Every finger of a prosthetic hand hangs on a block like this; we need 120 a year. Origin on the knuckle's axis, x to the fingertip, z to the back of the hand, y across.

- A 3.5 mm brass bush, 13.8 long, is pressed in on the axis. The finger's fork turns round the block, 14.4 apart inside.
- Straight finger: its stop face stands at x 1, from z 7.3 to 12.3 (from 9.6 within 4.7 of the middle). Stop it 2.5° past straight.
- On the bush a lever, y −3.95 to −0.95, has a 6 mm wide arm toward x −4.5, z −4.6. It yields 40°, arm forward, against a 3 mm spring, 19 long, that pushes forward at x 2.6, z 5.6; its lip is at x 1.8, z 8.4. Stop it at both ends.
- A hooked link, 1.5 thick, swings at y 0. Its push rod comes from behind, y 0.8 to 3.3.
- The palm's seat is at z −8.5, x −21 to −10, with screws from below at x −12.7, y ±7.1: an M2 that passes through the block, and a 2.9 mm tapping screw that forms its thread in it. On half of the blocks they change sides.

Worst case: 40 N bends the finger back, 114 mm out.

Stops, spring pocket, bush and link slots crowd into about 20 mm, so I print the block in PA12 powder. The bore stands upright in the print and is reamed to 3.45 mm for the press fit.

- **Finger stop:** shoulders rise beside the links to z 12 and meet the finger on about 32 mm² at 10.2 mm radius. 40 N × 114 mm / 10.2 mm = 450 N, or 14 MPa.
- **Heel:** the knock tips the block back. A heel reaches to x −21, so the two screws share 40 × 135 / 8.3 = 650 N. Without it they would pivot at x −17.6 and share about 1,070 N.
- **Rod side:** a channel from y −1.1 to 4.4 is open at the top and rear for the push rod. The heel's root joins the two sides below it.
- **Lever side:** a 3.3 mm pocket holds the spring, and two faces stop the lever at rest and at 40°.
- **Link:** a 2.2 mm slot in the floor clears its hook.

The model, in FreeCAD:

```python
"""Knuckle block."""

import math
import FreeCAD as App
import Part
from FreeCAD import Vector

WRAP_RANGE = 40
OVER_TRAVEL = 2.5  # from the end of a range to the shoulder that takes a knock
PIN_TIGHT = 0.05
FORK_PLAY = 0.3
M2_CLEAR = 2.2  # also the pilot hole of the 2.9 mm tapping screw, so that either screw fits either side
LEAD_IN = 0.3
KNUCKLE_LUG = 6.9
HOOD_ROOM = 9.6
KNUCKLE_STOP, KNUCKLE_STOP_ROOT, KNUCKLE_STOP_CREST = 1, -6.4, (-3.2, 12)  # a straight finger's hood meets two shoulders of the block: their face, root and crest
SLOT = 1  # half width of the way for the links
LINK_FOOT = (-4.5, -4.6)
LINK_THICK = 1.5
BUSH_LENGTH = 1.7
KNUCKLE_BUSH = 3.5
LEVER_THICK, LEVER_R, LEVER_SEAT, LEVER_LIP = 3, 3, (2.6, 5.6), (1.8, 8.4)
SPRING_D = 3
SPRING_FITTED = 19
BLOCK_BACK, BLOCK_FRONT, BLOCK_HALF, BLOCK_BOTTOM, BLOCK_TOP, BLOCK_ROOM = -17.6, -9.9, 9.8, -8.5, 8.3, 4.4  # knuckle block
HEEL_END, HEEL_SPAN, HEEL_TIP, HEEL_ROOT = -21, (-3.8, 6.8), 2.6, 4.6  # the heel joins the block's two sides, and bears when a finger is bent back
BLOCK_SCREW = (-12.7, 7.1)
HOOK_GROOVE = (-15.5, 3.5)
ROD_Y = (LINK_THICK + BUSH_LENGTH) / 2
ROD_SIDE = ROD_Y + 2
LEVER_FACE = LINK_THICK / 2 - BUSH_LENGTH
LEVER_Y = LEVER_FACE - LEVER_THICK / 2
FAR = 200


def plus(p, q):
    return (p[0] + q[0], p[1] + q[1])


def turned(p, angle):
    c, s = math.cos(math.radians(angle)), math.sin(math.radians(angle))
    return (p[0] * c + p[1] * s, p[1] * c - p[0] * s)


def heading(p, q=(0, 0)):
    """The angle that turns +x toward p, seen from q."""
    return -math.degrees(math.atan2(p[1] - q[1], p[0] - q[0]))


def side_point(p):
    return Vector(p[0], 0, p[1])


def bore(at, way, d, start, stop):
    """A round hole, from start to stop along its way."""
    return Part.makeCylinder(d / 2, abs(stop - start), at + way * min(start, stop), way)


def lead_in(p, d, y):
    """The chamfer on the mouth of a hole that runs from y toward -Y."""
    return Part.makeCone(d / 2 + 2 * LEAD_IN, d / 2, 2 * LEAD_IN, Vector(p[0], y + LEAD_IN, p[1]), Vector(0, -1, 0))


def pin_holes(holes):
    """Bores across a piece, each as (place, diameter, y of the mouth that the pin enters); after printing they are drilled and reamed."""
    tools = []
    for p, d, mouth in holes:
        tools += [bore(side_point(p), Vector(0, 1, 0), d, -FAR, FAR), lead_in(p, d, mouth)]
    return tools


def block(xs, ys, zs):
    return Part.makeBox(xs[1] - xs[0], ys[1] - ys[0], zs[1] - zs[0], Vector(xs[0], ys[0], zs[0]))


def outline(*points):
    return Part.Face(Part.makePolygon([side_point(p) for p in (*points, points[0])]))


def hull(*circles):
    """The taut outline round circles (centre, radius), which are listed clockwise."""
    lines = []
    for (p, r), (q, s) in zip(circles, circles[1:] + circles[:1]):
        out = heading(q, p) - math.degrees(math.acos((r - s) / math.dist(p, q)))
        lines.append((plus(p, turned((r, 0), out)), plus(q, turned((s, 0), out))))
    edges = []
    for (p, r), before, line in zip(circles, lines[-1:] + lines[:-1], lines):
        if r:
            middle = plus(p, turned((r, 0), heading(plus(before[1], line[0]), plus(p, p))))
            edges.append(Part.Arc(side_point(before[1]), side_point(middle), side_point(line[0])).toShape())
        edges.append(Part.LineSegment(side_point(line[0]), side_point(line[1])).toShape())
    return Part.Face(Part.Wire(edges))


def prism(profile, ys):
    """A side profile, extruded between two values of y."""
    return profile.translated(Vector(0, min(ys), 0)).extrude(Vector(0, abs(ys[1] - ys[0]), 0))


BLOCK_BORES = [((0, 0), KNUCKLE_BUSH - PIN_TIGHT, KNUCKLE_LUG)]


def make_knuckle_block():
    rest_stop = [turned((along, -LEVER_R), heading(LINK_FOOT)) for along in (8, 3.5)]
    wrap_stop = turned(LEVER_LIP, -WRAP_RANGE)[0]
    hood = [turned((KNUCKLE_STOP, z), -OVER_TRAVEL) for z in (KNUCKLE_STOP_CREST[1], 0)]
    lug = hull(((0, 0), 5.5), ((BLOCK_FRONT - 1, BLOCK_BOTTOM), 0), ((BLOCK_FRONT - 1, BLOCK_TOP), 0))
    shoulder = outline(*hood, (BLOCK_FRONT, 0), (BLOCK_FRONT, BLOCK_TOP), (KNUCKLE_STOP_ROOT, BLOCK_TOP), KNUCKLE_STOP_CREST)  # it stops the straight finger
    pocket, floor = Vector(0, LEVER_Y, LEVER_SEAT[1]), BLOCK_BOTTOM + HEEL_ROOT

    knuckle = block((BLOCK_BACK, BLOCK_FRONT), (-BLOCK_HALF, BLOCK_HALF), (BLOCK_BOTTOM, BLOCK_TOP))
    top_edges = [e for e in knuckle.Edges if e.BoundBox.ZMin > BLOCK_TOP - 0.01 and e.BoundBox.XLength > 1]
    knuckle = knuckle.makeChamfer(1, top_edges)
    heel = prism(outline((HEEL_END, BLOCK_BOTTOM), (HEEL_END, BLOCK_BOTTOM + HEEL_TIP), (BLOCK_BACK, floor), (BLOCK_BACK, BLOCK_BOTTOM)), HEEL_SPAN)
    knuckle = knuckle.fuse(heel).removeSplitter()
    knuckle = knuckle.fuse(prism(shoulder, (-BLOCK_ROOM, -SLOT - 0.1))).removeSplitter()  # on the lever's side the shoulder reaches over it
    knuckle = knuckle.cut(bore(Vector(0, 0, 0), Vector(0, 1, 0), 2 * (HOOD_ROOM - FORK_PLAY), -BLOCK_ROOM, 0))
    for ys in ((-BLOCK_ROOM, -KNUCKLE_LUG), (ROD_SIDE, KNUCKLE_LUG)):
        side = prism(lug, ys).fuse(prism(shoulder, ys)).removeSplitter()
        knuckle = knuckle.fuse(side).removeSplitter()
    stops = prism(outline((BLOCK_FRONT, -8), (rest_stop[0][0], -7), *rest_stop, (wrap_stop, 3.2), (wrap_stop, BLOCK_TOP), (BLOCK_FRONT, BLOCK_TOP)), (-BLOCK_ROOM - 0.9, -SLOT - 0.1))  # the lever's two stops
    knuckle = knuckle.fuse(stops).removeSplitter()
    knuckle = knuckle.cut(block((BLOCK_BACK, BLOCK_FRONT), (-SLOT - 0.1, BLOCK_ROOM), (floor, 15)))
    knuckle = knuckle.cut(prism(outline((BLOCK_BACK, floor), (HOOK_GROOVE[0], BLOCK_BOTTOM), (0, BLOCK_BOTTOM), (0, 0), (BLOCK_BACK, 0)), (-SLOT - 0.1, SLOT + 0.1)))  # room for the link's hook
    knuckle = knuckle.cut(bore(pocket, Vector(1, 0, 0), SPRING_D + 0.3, LEVER_SEAT[0] - SPRING_FITTED, 0))
    for side in (-1, 1):
        knuckle = knuckle.cut(bore(Vector(BLOCK_SCREW[0], side * BLOCK_SCREW[1], 0), Vector(0, 0, 1), M2_CLEAR, BLOCK_BOTTOM, BLOCK_TOP))
    for hole in pin_holes(BLOCK_BORES):
        knuckle = knuckle.cut(hole)
    return knuckle.removeSplitter()


result = make_knuckle_block()
Part.show(result)
```
